Eight disks sit in a sheet-metal cage at the right of a server chassis. Design the piece that closes the cage's top and ties it to the chassis wall. Lengths run back from the front plate's rear face, widths leftward from the right wall's inner face.

- Cage walls: flanges at the top with M3 threads at 34.8 and 144.8 mm back, each at 27.8, 123.8, 138.8 and 234.8 mm across. The last wall ends at 241.3 mm.
- Chassis wall, which is painted: flush M3 screws come through it at 52.8 and 172.8 mm back, 5.5 mm below the cage's top.
- On top lie two flat drive brackets, 1 mm thick, which cover some of the cage screws. They need M3 threads at 30.8 and 148.8 mm back, 183.8 and 215.8 mm across, and at 129.8 mm back, 15.3 and 155.3 mm across.

Fan screws begin 194 mm back. In a 10 g shock the two wall screws share about 300 N. We need 3,000 a year.

One L-shaped sheet does both jobs: a flat lid across the cage and a 12.5 mm flange down the chassis wall.

I take 1 mm galvanised steel, punched, tapped and bent. It stays unpainted, so that the cage can be earthed through its wall screws. The chassis wall is painted, so its two countersinks for them must be masked, or the heads sit on paint and the earth is not sure. A 1 mm sheet alone would hold only two turns of M3. Every thread is therefore an extruded collar, which makes 2.1 mm of thread, about four turns, for the wall screws and the brackets alike.

The brackets lie flat over some of the eight screws into the cage walls, so all eight are countersunk flush.

The lid runs from 0.3 to 179.8 mm back. The front gap keeps it from fouling the front plate, and the rear end gives the wall screw at 172.8 mm a full edge while staying 14 mm clear of the fans. Across, it ends 1 mm beyond the last cage wall.

The model, in CadQuery:

```python
"""Cage lid.

x runs back from the chassis's front face, y leftward from its middle, z up from its underside.
The front plate's rear face is at x = 25.2, the right wall's inner face at y = -211.8, the cage's top at z = 146.
"""

import cadquery as cq

WIDTH = 426
T, TI = 1.2, 1  # outer panels, inner panels; each is bent to an inside radius of one thickness
SIDE = WIDTH / 2
WALL = SIDE - T
SIDES = (1, -1)
FRONT = 24
CAGE_Y = -80.5
CAGE_Z = 81.25
CAGE_HALF = 64.75
CAGE_FRONT = FRONT + T
COLUMN = 111
BAY = 107
CAGE_TOP, CAGE_LEFT = CAGE_Z + CAGE_HALF, CAGE_Y + (COLUMN + BAY) / 2 + TI
WALL_SCREW_X = (60, 170)
WALL_SCREW_Y = 5.5
OPTICAL_Y, DISK_Y = -126.5, -12  # middles of the optical drive and of the disk on top
OPTICAL_WING_X = 155

COLUMN_Y = [CAGE_Y + s * COLUMN / 2 for s in SIDES]
WALL_SCREW_LINES = [y + s * (BAY / 2 - WALL_SCREW_Y) for y in COLUMN_Y for s in SIDES]
FLUSH = {  # countersunk M3
    "cage high": [(x, 140.5) for x in (78, 198)],
    "cage lid": [(x, y) for x in WALL_SCREW_X for y in WALL_SCREW_LINES],
}
PAN = {  # pan head M3
    "disk": [(x, DISK_Y + s * 16) for x in (56, 174) for s in SIDES],
    "optical": [(OPTICAL_WING_X, OPTICAL_Y + s * 70) for s in SIDES],
}


def collars(body, plane, points, d=3, t=TI, height=1.1):
    """Extruded and tapped holes in a sheet whose outer face is the plane."""
    return (
        body.copyWorkplane(plane.workplane(offset=-t))
        .pushPoints(points)
        .circle((d + t) / 2)
        .extrude(-height)
        .copyWorkplane(plane)
        .pushPoints(points)
        .hole(d)
    )


top = cq.Workplane("XY", origin=(0, 0, CAGE_TOP + TI))
side = cq.Workplane("XZ", origin=(0, -WALL, 0))

y, z = -WALL, CAGE_TOP + TI
lid = (
    cq.Workplane("YZ", origin=(CAGE_FRONT + 0.3, 0, 0))
    .polyline([
        (y, z - 12.5),
        (y, z),
        (CAGE_LEFT + 1, z),
        (CAGE_LEFT + 1, z - TI),
        (y + TI, z - TI),
        (y + TI, z - 12.5),
    ])
    .close()
    .extrude(179.5)
)
lid = lid.edges(">Z and <Y").fillet(2 * TI)
lid = lid.edges(
    cq.selectors.NearestToPointSelector((CAGE_FRONT + 0.3 + 179.5 / 2, y + TI, z - TI))
).fillet(TI)

# For the undercut head of a flush M3 screw
lid = lid.copyWorkplane(top).pushPoints(FLUSH["cage lid"]).cskHole(4.6, 6, 90)
lid = collars(lid, side, FLUSH["cage high"])
lid = collars(lid, top, PAN["disk"] + PAN["optical"])

result = lid
```
